This is the upright inlet of a pool robot's lift-out canister: debris and water rise in it and pass rearward into the filter. x is from the middle, y rearward from the front axle, z up from the floor.

- Below: a slot 246 × 28 mm, centred at y 33, in a floor whose top is at z 27. Behind y 24 a kerb, up to z 33, stands round the inlet's foot; at the floor it is 255.8 mm wide inside, and its rear face is at y 52.4.
- Well: ribs at x ±128.6; the lid's catch reaches back to y 13.5 below z 224, and to y 15.1 when it is pressed.
- Above: an ABS cap with the handle is welded on at z 226. At x 0, y 37.5 a 5 mm button stem plunges 4 mm through the top.
- Behind: the filter slides on from the rear. Its mouth begins at y 53, inside 245 mm wide and from z 38 to 223. A soft seal with 3.7 mm of reach closes it and must be carried here. The button's hook holds the filter's top from behind, at z 234.
- A 1 mm rubber flap, hung from above, closes the passage when the pump stops.

The filter holds 20 N of wet debris, centred 80 mm behind its mouth. 14 m³/h; pieces of 10 mm must pass. 30,000 a year.

The cap is ABS, so I use ABS too, for a sound weld. The support is a column 255 × 38 mm, open below over the whole slot, with 2.4 mm walls. They lean in 0.55 degrees, so the 200 mm core can be drawn downward.

The port to the filter is 216 × 48 mm and sits high, from z 150. Debris falls below it into the filter and doesn't run back. Round the port a raised, upright face gives the flap a seat square to its pegs, which the leaning wall would not. Four 3.6 mm pegs above it are staked over the flap.

A thin collar reaches 15 mm into the filter's mouth and carries the seal on its end. Ribs round the collar centre the mouth with 0.4 mm of play, so the seal carries no weight. The debris makes 1.6 N m, which presses the mouth's lower edge against the ribs with only about 8 N. A slide forms this whole rear side. Shallow grooves in the top take the cap's welding tongues, beside a 5.3 mm hole for the stem.

CAD program (CadQuery, mm):

```python
"""Filter support."""

import math
import cadquery as cq

WALL, DRAFT, LEAST = 3, 1, 0.55  # the draft of the collar's parts, and the least draft
SIDES = (1, -1)


def tan(angle):
    return math.tan(math.radians(angle))


FLOOR = 24
COLUMN, COLUMN_TOP, CAN_WALL = [(127.5, 14, 4.5), (127.5, 52, 4.5)], 226, 2.4
MOUTH = 53
FILTER_SIDE = [(MOUTH, 36), (81, 38), (85, 96), (288, 191), (288, 204.5), (88, 224), (MOUTH, 225.5)]  # its outline, seen from the side
FILTER_PLAN = [(125.3, 36), (124.4, 88), (121, 165), (96, 305)]
PORT, FLAP_PEGS, FLAP_PEG_Z = (108, 150, 198), (-90, -30, 30, 90), 205
FLAP_PEG = (3.6, 6, 1.2)  # shank, and the size and thickness of its staked head
WELD_RIBS, WELD_SPAN = [s * x for x in (50, 61, 72, 100) for s in SIDES], (22.5, 48)
BUTTON_Y = 37.5


def both(half):
    """A whole outline from its +x half."""
    return [*half, *((-x, y) for x, y in reversed(half))]


def grown(points, by):
    """The same corners, counterclockwise, set outward by so much."""
    moved = []
    for before, p, after in zip(points[-1:] + points[:-1], points, points[1:] + points[:1]):
        a, b = (cq.Vector(q[1] - o[1], o[0] - q[0]).normalized() for o, q in ((before, p), (p, after)))
        at = cq.Vector(*p) + (a + b) * (by / (1 + a.dot(b)))
        moved.append((at.x, at.y))
    return moved


def prism(plane, origin, width, height, length, draft, radius=0):
    """An oblong centred on the origin, drawn along the plane's normal with its sides leaning in by the draft."""
    lean = abs(length) * tan(draft)

    def oblong(by):
        sketch = cq.Sketch().rect(width + 2 * by, height + 2 * by)
        return sketch.vertices().fillet(max(radius + by, 0.3)).reset() if radius else sketch

    end = oblong(-lean).moved(cq.Location(cq.Vector(0, 0, length)))
    return cq.Workplane(plane, origin=origin).placeSketch(oblong(0), end).loft(ruled=True)


def lengthwise(x0, x1, z0, z1, y0, y1, draft, radius=0):
    """An oblong in the front view (x, z), drawn along the robot."""
    return prism("XZ", ((x0 + x1) / 2, y0, (z0 + z1) / 2), abs(x1 - x0), z1 - z0, y0 - y1, draft, radius)


def column_form(t):
    (half, front, radius), (_, back, _) = COLUMN
    return prism(
        "XY", (0, (front + back) / 2, FLOOR + WALL - t),
        2 * (half - t), back - front - 2 * t, COLUMN_TOP - FLOOR - WALL, LEAST, radius - t,
    )


def column_back(z):
    return COLUMN[1][1] - (z - FLOOR - WALL) * tan(LEAST)


COLLAR, COLLAR_END, COLLAR_WALL = [(119.2, 42.4), (119.2, 219.5)], 68, 1.7  # at its end
COLLAR_PADS = (40, 100)
PAD_END = 60
PAD_PLAY = 0.4


def collar_form(grow, y0, y1, draft):
    """The collar's outline, set out by so much at y0 and drawn to y1."""
    (half, low), (_, high) = COLLAR
    return lengthwise(-half - grow, half + grow, low - grow, high + grow, y0, y1, draft)


def filter_form(t):
    """The filter's outside, t under its skin."""
    side = [(MOUTH - t if y < MOUTH + 5 else y, z) for y, z in grown(FILTER_SIDE, -t)]
    plan = cq.Workplane("XY").polyline(grown(both(FILTER_PLAN), -t)).close().extrude(260)
    return cq.Workplane("YZ").polyline(side).close().extrude(260, both=True).intersect(plan)


def collar_pads():
    """Ribs that centre the filter's mouth round the seal; those above and below are its stop."""
    root = column_back(COLUMN_TOP) - 1
    ribs = cq.Workplane("XY")
    for s in SIDES:
        for z in (70, 130, 190):
            ribs = ribs.add(lengthwise(s * (COLLAR[0][0] - 1), s * (COLLAR[0][0] + 4), z - 1.1, z + 1.1, root - 2, PAD_END, DRAFT))
        for x in COLLAR_PADS:
            for z0, z1 in ((36.5, COLLAR[0][1] + 1), (COLLAR[1][1] - 1, 224.8)):
                ribs = ribs.add(lengthwise(s * x - 1.1, s * x + 1.1, z0, z1, root, PAD_END, DRAFT))
    around = (
        cq.Workplane("XY", origin=(0, MOUTH, 0))
        .box(260, 70 - MOUTH, 250, centered=(True, False, False))
        .cut(filter_form(CAN_WALL + PAD_PLAY))
    )
    return ribs.combine().cut(around).intersect(collar_form(1.4, PAD_END, root - 3, -35))


# The inlet column, with its port, the collar that the filter slides onto, and pegs that are staked over the flap
FLAP_THICK = 1
half, low, high = PORT
d, head, thick = FLAP_PEG
neck = MOUTH + FLAP_THICK
root = column_back(COLUMN_TOP) - 1
peg_points = [(x, 0) for x in FLAP_PEGS]

shanks = cq.Workplane("XZ", origin=(0, MOUTH - 1, FLAP_PEG_Z)).pushPoints(peg_points).circle(d / 2).extrude(MOUTH - 1 - neck)
heads = cq.Workplane("XZ", origin=(0, neck, FLAP_PEG_Z)).pushPoints(peg_points).circle(head / 2).extrude(-thick)

collar = (
    collar_form(0, COLLAR_END, root, -DRAFT)
    .cut(collar_form(-COLLAR_WALL, COLLAR_END, root, DRAFT))
    .union(collar_pads())
    .union(lengthwise(-half - 5, half + 5, low - 5, FLAP_PEG_Z + 5, root, MOUTH, DRAFT, 3 + 5))
    .union(shanks)
    .union(heads)
)

support = (
    column_form(0)
    .union(collar)
    .cut(column_form(CAN_WALL))
    .cut(lengthwise(-half, half, low, high, 46, MOUTH + 1, -3, 2))
    .cut(cq.Workplane("XY", origin=(0, BUTTON_Y, COLUMN_TOP - 4)).circle(5.3 / 2).extrude(5))
)

# Grooves for the weld tongues, with 0.1 of play
y0, y1 = WELD_SPAN[0] + 2, WELD_SPAN[1] - 3
for x in WELD_RIBS:
    support = support.cut(prism("XY", (x, (y0 + y1) / 2, COLUMN_TOP + 1), 1.2 + 2 * 0.1, y1 - y0 + 2 * 0.1, -1.9, 5))

result = support
```
